- One side wall of the box-shaped arm of a grab tine.
- Coordinates: hinge 0,0; X outward, Y up. The inner face is 130 mm from the arm's middle plane.
- Inner edge stands on the bowl: from the ear a straight that falls 26° outward and runs into R964, then R960, both about (175, −1232); R850 about (240, −1321); then a flat falling 21.5° inward from (551, −2112).
- Outer edge borders back strips. Their outer faces are a straight falling 19° outward, R1260 about (82, −1232), R1125 about (217, −1232) and a straight falling 11.5° inward.
- From 176 mm along the flat the box narrows, to about 10 mm each side of the middle at 935.
- A 25 mm hinge ear, inner faces flush, joins along (418, −19), (144, −45), (290, −213), with R55 at the middle point.
- Loads: 158 kN from the ear; half of 44 kN at the point.
- Outdoors; 100 a year.

The wall is nearly flat, so it is laser cut from 12 mm S355 and folded once. Where it joins the ear the arm is about 240 mm deep, and 158 kN over 240 × 12 mm is 55 MPa on average, while the box's strips take most of the bending.

The 9° fold lies 176 mm along the flat and brings the plate in to the slim point. Its inside radius is 36 mm, three times the thickness.

The outer edge stands 5 mm above the back strips, which leaves a corner for a fillet weld. The inner edge steps 4 mm from R964 to R960, so it follows both surfaces of the bowl.

The seam to the ear is a fish mouth: it spreads the change from 25 to 12 mm along the arm instead of putting it at one section. The edge is bevelled at 45° from the inner face, with a 1 mm root face, for a fully welded butt.

CAD program (FreeCAD, mm):

```python
"""Side plate left. Its nose is bevelled on the inner face, which is flush with the ear's"""

import math
import FreeCAD as App
import Part
from FreeCAD import Vector

HEIGHT = 3080  # flange face over the points
HINGE_R, HINGE_DROP = 370, 590  # from the centre line and under the flange face
ROOT_FACE = 1  # what a bevel leaves of an edge in a butt weld
SINGLE_BEVEL = 45
BELLY = 1232  # widest place of the bowl, under the hinge
BACK_REACH, UPPER_R, LOWER_R = 1717, 1265, 1130
BACK_SLOPE, NOSE_SLOPE = 19, 11.5
BOX_IN, SIDE_T = 130, 12
TAPER_AT, TAPER_L, TAPER, TAPER_R, NOSE_AT = 176, 800, 9, 36, 935  # places along the tip plate's flat
MOUTH, MOUTH_R = [(418, -19), (144, -45), (290, -213)], 55  # fish-mouth seam between ear and side plate
STRIP_T = 12
STRIP_SLOPE = 26
STRIP_STEP = 26.5  # angle at which the side plates step down from the strip onto the shell
SHELL_REACH = 1505
SHELL_R = 960
SHELL_T = 8
TIP_SEAM = 54
TIP_R = 850
TIP_SLOPE = 21.5


def way(angle):
    return Vector(math.cos(math.radians(angle)), math.sin(math.radians(angle)), 0)


def tan(angle):
    return math.tan(math.radians(angle))


def line(angle, through, beyond=0):
    return angle, through.dot(way(angle)) + beyond


def on(edge, along=0):
    """The point on an edge, so far clockwise from the foot of its normal."""
    return way(edge[0]) * edge[1] + way(edge[0] - 90) * along


def station(edge, point):
    return point.dot(way(edge[0] - 90))


def meet(edge, other):
    turn = math.radians(edge[0] - other[0])
    return on(edge, (other[1] - edge[1] * math.cos(turn)) / math.sin(turn))


def arc(centre, radius, start, end):
    return [centre + way(a) * radius for a in (start, (start + end) / 2, end)]


def outline(*steps):
    """A closed wire through points and arcs (three points each), straight in between."""
    steps = [step if isinstance(step, list) else [step] for step in steps]
    edges = []
    for before, step in zip(steps[-1:] + steps[:-1], steps):
        if before[-1].distanceToPoint(step[0]) > 1e-6:
            edges.append(Part.LineSegment(before[-1], step[0]).toShape())
        if len(step) == 3:
            edges.append(Part.Arc(*step).toShape())
    return Part.Wire(edges)


UPPER_C = Vector(BACK_REACH - HINGE_R - UPPER_R, -BELLY, 0)
LOWER_C = Vector(BACK_REACH - HINGE_R - LOWER_R, -BELLY, 0)
SHELL_C = Vector(SHELL_REACH - HINGE_R - SHELL_R, -BELLY, 0)
TIP_C = SHELL_C + way(-TIP_SEAM) * (SHELL_R - TIP_R)
BACK = line(90 - BACK_SLOPE, UPPER_C, UPPER_R)
NOSE = line(NOSE_SLOPE - 90, LOWER_C, LOWER_R)
STRIP_R = SHELL_R - SHELL_T + STRIP_T  # strip and shell are flush inside the bowl
STRIP = line(90 - STRIP_SLOPE, SHELL_C, STRIP_R)
TIP = line(TIP_SLOPE - 90, TIP_C, TIP_R)
TIP_START = station(TIP, TIP_C)
FOLD = (TIP[0] - 90, TIP_START + TAPER_AT)
WIDE, MARGIN = 2400, 300  # more than any plate's width; how far a trimming outline overshoots


def seam(back=0):
    """The fish-mouth seam from its lower to its upper end, moved so far into the side plate."""
    upper, throat, lower = [Vector(x, y, 0) for x, y in MOUTH]
    over = math.degrees(math.atan2(upper.y - throat.y, upper.x - throat.x)) - 90
    under = math.degrees(math.atan2(lower.y - throat.y, lower.x - throat.x)) + 90
    centre = meet(line(over, throat, MOUTH_R), line(under, throat, MOUTH_R))
    return (
        meet(line(under, throat, back), line(STRIP[0] - 90, lower, back)),
        arc(centre, MOUTH_R - back, under + 180, over + 180),
        meet(line(over, throat, back), line(BACK[0] - 90, upper, back)),
    )


def side_profile():
    lean = SIDE_T * way(TAPER).y * way(TIP_SLOPE).y  # the tapered plate's outer edge hangs so much lower
    nose, floor = (FOLD[0], TIP_START + NOSE_AT), (90, HINGE_DROP - HEIGHT + lean)
    lower, throat, upper = seam()
    return Part.Face(outline(
        on(BACK, station(BACK, upper)),
        arc(UPPER_C, UPPER_R, BACK[0], 0),
        arc(LOWER_C, LOWER_R, 0, NOSE[0]),
        meet(NOSE, floor),
        meet(floor, nose),
        meet(nose, TIP),
        on(TIP, TIP_START),
        arc(TIP_C, TIP_R, TIP[0], -TIP_SEAM),
        arc(SHELL_C, SHELL_R, -TIP_SEAM, STRIP_STEP),
        arc(SHELL_C, STRIP_R, STRIP_STEP, STRIP[0]),
        on(STRIP, station(STRIP, lower)),
        lower,
        throat,
        upper,
    ))


def mouth_edge(back, height):
    """All that lies on the hinge's side of the seam, out to a line so far back from it."""
    lower, throat, upper = seam(back)
    wire = outline(
        meet(line(STRIP[0] - 90, lower), (90, -MARGIN)),
        lower,
        throat,
        upper,
        meet(line(BACK[0] - 90, upper), (90, MARGIN)),
        Vector(-MARGIN, MARGIN, 0),
        Vector(-MARGIN, -MARGIN, 0),
    )
    return wire.translated(Vector(0, 0, height))


def bend(angle, radius=TAPER_R, level=TIP[1]):
    """A point of the bend, at an angle and radius about its axis and so far along it."""
    a = math.radians(angle)
    along = FOLD[1] - TAPER_R * tan(TAPER / 2) + radius * math.sin(a)
    return on((TIP[0], level), along) + Vector(0, 0, BOX_IN - TAPER_R + radius * math.cos(a))


def flat_plate(angle, reach, prism):
    """The flat on one side of the bend, its edges square to the sheet as the laser leaves them."""
    start = bend(angle, level=-WIDE)
    a = math.radians(angle)
    run = way(TIP[0] - 90) * math.cos(a) - Vector(0, 0, math.sin(a))
    skin = Part.LineSegment(start, start + run * reach).toShape().extrude(way(TIP[0]) * (3 * WIDE))
    outward = bend(angle, TAPER_R + SIDE_T) - bend(angle)
    return skin.common(prism).Faces[0].extrude(outward)


def bent_plate():
    """The bend, from the tip plate's edge to the lower arc, its edges square to the sheet."""
    outer = TAPER_R + SIDE_T
    section = outline(
        [bend(a) for a in (0, TAPER / 2, TAPER)],
        [bend(a, outer) for a in (TAPER, TAPER / 2, 0)],
    )
    sector = Part.Face(section).extrude(way(TIP[0]) * MARGIN)

    angles = range(-1, TAPER + 2)
    levels = []
    for a in angles:
        aside = station(TIP, bend(a)) - station(TIP, LOWER_C)
        levels.append(LOWER_C.dot(way(TIP[0])) + math.sqrt(LOWER_R**2 - aside**2))
    rims = []
    for radius in (TAPER_R - SIDE_T, outer + SIDE_T):
        rim = Part.BSplineCurve()
        rim.interpolate(
            Points=[bend(a, radius, level) for a, level in zip(angles, levels)],
            Parameters=[float(a) for a in angles],
        )
        rims.append(rim.toShape())
    edge = Part.makeRuledSurface(rims[0], rims[1])
    return sector.common(edge.extrude(way(TIP[0]) * -MARGIN))


def side_blank():
    prism = side_profile().extrude(Vector(0, 0, 2 * BOX_IN))
    flat = flat_plate(0, -2 * WIDE, prism)
    tapered = flat_plate(TAPER, TAPER_L, prism)
    return flat.fuse([bent_plate(), tapered]).removeSplitter()


depth = SIDE_T - ROOT_FACE
bevel = Part.makeLoft([mouth_edge(depth / tan(SINGLE_BEVEL), BOX_IN), mouth_edge(0, BOX_IN + depth)], True, True)

result = side_blank().cut(bevel)
Part.show(result)
```
